In a helium cold head this body carries a regenerator of bronze screens, 64 mm across and 80 mm long, and strokes 25 mm at 72 rpm in an 80 mm bore, at room temperature above and 80 K below. Measured down from the top of its cap, the cap's flange ends at 12 mm, its M66 × 1.5 thread at 24 mm and its screen face at 32 mm; a PTFE band 2.9 mm wide and 77.6 mm inside, over a 74 × 2 mm O-ring, runs just under the flange; a hollow link, 17.8 mm outside and 11 mm inside, reaches up to 128.1 mm with a 6 mm cross pin at 138 mm; and the cylinder floor comes as near as 149 mm. Gas must feed the link and also sweep the cylinder's cold lower wall, the drive force is 210 N, and 300 are needed yearly.

One end is 220 K warmer than the other, so the body must conduct little heat. Phenolic laminate, at about 0.3 W/m·K, leaks 0.3 × 0.00176 × 220 / 0.088 = 1.3 W through the 7.8 mm wall beside the screens; metal would leak many times that. It is turned from round stock.

The upper part is 79.6 mm across and runs 0.2 mm from the bore. The step for the seal is open towards the cap, so band and O-ring slide on; its 74.1 mm root squeezes the O-ring by an eighth, for little drag.

Below the screens a 50 mm chamber collects the gas. Some goes on through an 11 mm hole to the link. The rest leaves by six 4 mm side holes and flows down a 0.6 mm gap, made by reducing the body to 78.8 mm, so that it sweeps the cold wall.

The body ends at 148 mm, 1 mm clear of the floor. An 18 mm socket, 20 mm deep, takes the link and its pin.

The part in CadQuery (millimetres):

```python
"""First displacer. z runs down from the top of its cap, so the cold end is drawn uppermost."""

import cadquery as cq

RELIEF = 3
SLIP = 0.1
SPIGOT = 3
BORE_1 = 80
STAGE_1 = 178
THROW, END_GAP, RUN_GAP, SWEEP_GAP = 12.5, 1, 0.4, 1.2
DISPLACER_1_L = STAGE_1 - SPIGOT - 2 * (THROW + END_GAP)
CAP_T = 12
CAP_THREAD = 66
CAP_THREAD_END = 24
SCREEN_D, SCREEN_END, SUMP_D, SUMP_H, OUTLET_D, OUTLETS = 64, 112, 50, 8, 4, range(30, 360, 60)
LINK_D = 18
LINK_BORE = 11
LINK_SOCKET = 20
LINK_PIN = 10
PIN_D = 6
SEAL_SLOT = 3
SEAL_RING = 74


def disc(d, z0, z1):
    return cq.Workplane("XY", origin=(0, 0, z0)).circle(d / 2).extrude(z1 - z0)


def groove(root, d, z0, z1):
    return cq.Workplane("XY", origin=(0, 0, z0)).circle((d + 1) / 2).circle(root / 2).extrude(z1 - z0)


def cross_hole(d, z, r0, r1, angle=0):
    hole = cq.Workplane("YZ", origin=(r0, 0, z)).circle(d / 2).extrude(r1 - r0)
    return hole.rotate((0, 0, 0), (0, 0, 1), angle)


d, outlet = BORE_1 - RUN_GAP, SCREEN_END + SUMP_H / 2
body = (
    disc(d, CAP_T, SCREEN_END - 2)
    .union(disc(BORE_1 - SWEEP_GAP, CAP_T, DISPLACER_1_L))  # the gas sweeps the heat station through this gap
    .faces(">Z").edges().chamfer(1)
    .cut(groove(SEAL_RING + SLIP, d, CAP_T, CAP_T + SEAL_SLOT))  # the O-ring is squeezed by an eighth, for little drag
    .cut(disc(CAP_THREAD, CAP_T, CAP_THREAD_END))
    .cut(disc(CAP_THREAD + 0.5, CAP_THREAD_END, CAP_THREAD_END + RELIEF))
    .cut(disc(SCREEN_D, CAP_T, SCREEN_END))
    .cut(disc(SUMP_D, CAP_T, SCREEN_END + SUMP_H))
    .cut(disc(LINK_BORE, CAP_T, DISPLACER_1_L))
    .cut(disc(LINK_D, DISPLACER_1_L - LINK_SOCKET, DISPLACER_1_L))
)
for angle in OUTLETS:
    body = body.cut(cross_hole(OUTLET_D, outlet, SUMP_D / 2 - 1, d, angle))
body = body.cut(cross_hole(PIN_D, DISPLACER_1_L - LINK_PIN, -d, d))

result = body
```
